Needed: a nut that clamps a propeller to its driver on the clockwise rotors of a quadcopter, two on each craft and ten a year.

1. The driver has an M5 x 0.8 left-hand stud, 14 mm long above the propeller's seat. Only its last 7 mm are threaded.
2. Propeller hubs are 12 mm across and 7 to 8.5 mm thick.
3. The rotor turns clockwise, seen from above, at up to 6,620 rpm. Peak torque is 0.14 N m, carried by friction between hub and seat.
4. The pilot changes propellers at the field with the simplest of tools.
5. Hands come near it, so it must have no sharp point.
6. It is in plain view on top of the rotor, outdoors.

Friction has to carry 0.14 N m. With a coefficient of 0.2 and a mean radius of 4.25 mm, the nut must clamp with at least 0.14 / (0.2 x 0.00425) = 165 N. A short bar gives that easily, so a 2 mm cross hole, 10.5 mm above the face, replaces spanner flats. The left-hand thread lets drag tighten the nut.

The stud stands 5.5 mm into the nut with the thickest hub and 7 mm with the thinnest. I tap 9 mm deep in a hole drilled to 10.5 mm, so the nut clamps before the stud's end runs into the end of its thread.

The other end of the stud's thread has to be cleared too. With a 7 mm hub the plain shank begins right at the nut's face, with nothing to spare for the thread's run-out, which can be 2.5 pitches or 2 mm long: a nut threaded right from its face can jam there and feel tight while the propeller is loose. So I bore its mouth out to 5.3 mm, 2 mm deep; the thickest hub then still leaves 5.5 - 2 = 3.5 mm of stud in the thread, ample for 165 N.

A 12 mm collar covers the whole face of the hub. Above it the body tapers from 10.5 to 6.5 mm and ends in a 3 mm radius, 13.5 mm up, which is smooth to the hand.

The nut is turned from 6061-T6 bar: it adds little mass to the rotor, and it polishes well.

The part in CadQuery (millimetres):

```python
"""Left-hand spinner nut."""

import cadquery as cq

STUD_D = 5
NUT_COLLAR_D, NUT_COLLAR_H, NUT_ROOT_D, NUT_ROOT_H, NUT_TIP_D, NUT_H, NUT_DOME_R, NUT_CHAMFER = 12, 1.5, 10.5, 2.2, 6.5, 13.5, 3, 0.3
NUT_TAP_DRILL, NUT_THREAD_L, NUT_DRILL_L = 4.2, 9, 10.5  # short of the tap's lead the thread is full to 6.6 from the face, enough for the stud's chamfered end with a hub of 7
NUT_RELIEF_D, NUT_RELIEF_L = 5.3, 2  # the mouth clears the run-out of the stud's thread, up to 2.5 pitches, with a hub of 7
TOMMY_D, TOMMY_Z = 2, 10.5

section = (
    cq.Sketch()
    .polygon([
        (0, 0),
        (NUT_COLLAR_D / 2 - NUT_CHAMFER, 0),
        (NUT_COLLAR_D / 2, NUT_CHAMFER),
        (NUT_COLLAR_D / 2, NUT_COLLAR_H),
        (NUT_ROOT_D / 2, NUT_ROOT_H),
        (NUT_TIP_D / 2, NUT_H),
        (0, NUT_H),
        (0, 0),
    ])
    .vertices(">Y and (not <X)")
    .fillet(NUT_DOME_R)
    .reset()
)

tap_drill = (
    cq.Workplane("XZ")
    .polyline([(0, 0), (NUT_TAP_DRILL / 2, 0), (NUT_TAP_DRILL / 2, NUT_DRILL_L), (0, NUT_DRILL_L + 0.3 * NUT_TAP_DRILL)])
    .close()
    .revolve(360, (0, 0, 0), (0, 1, 0))
)
thread = cq.Workplane("XY").circle(STUD_D / 2).extrude(NUT_THREAD_L)
relief = cq.Workplane("XY").circle(NUT_RELIEF_D / 2).extrude(NUT_RELIEF_L)
tommy_hole = cq.Workplane("YZ", origin=(0, 0, TOMMY_Z)).circle(TOMMY_D / 2).extrude(NUT_COLLAR_D, both=True)

nut = (
    cq.Workplane("XZ")
    .placeSketch(section)
    .revolve(360, (0, 0, 0), (0, 1, 0))
    .cut(tap_drill)
    .cut(thread)
    .cut(relief)
    .cut(tommy_hole)
)

result = nut
```
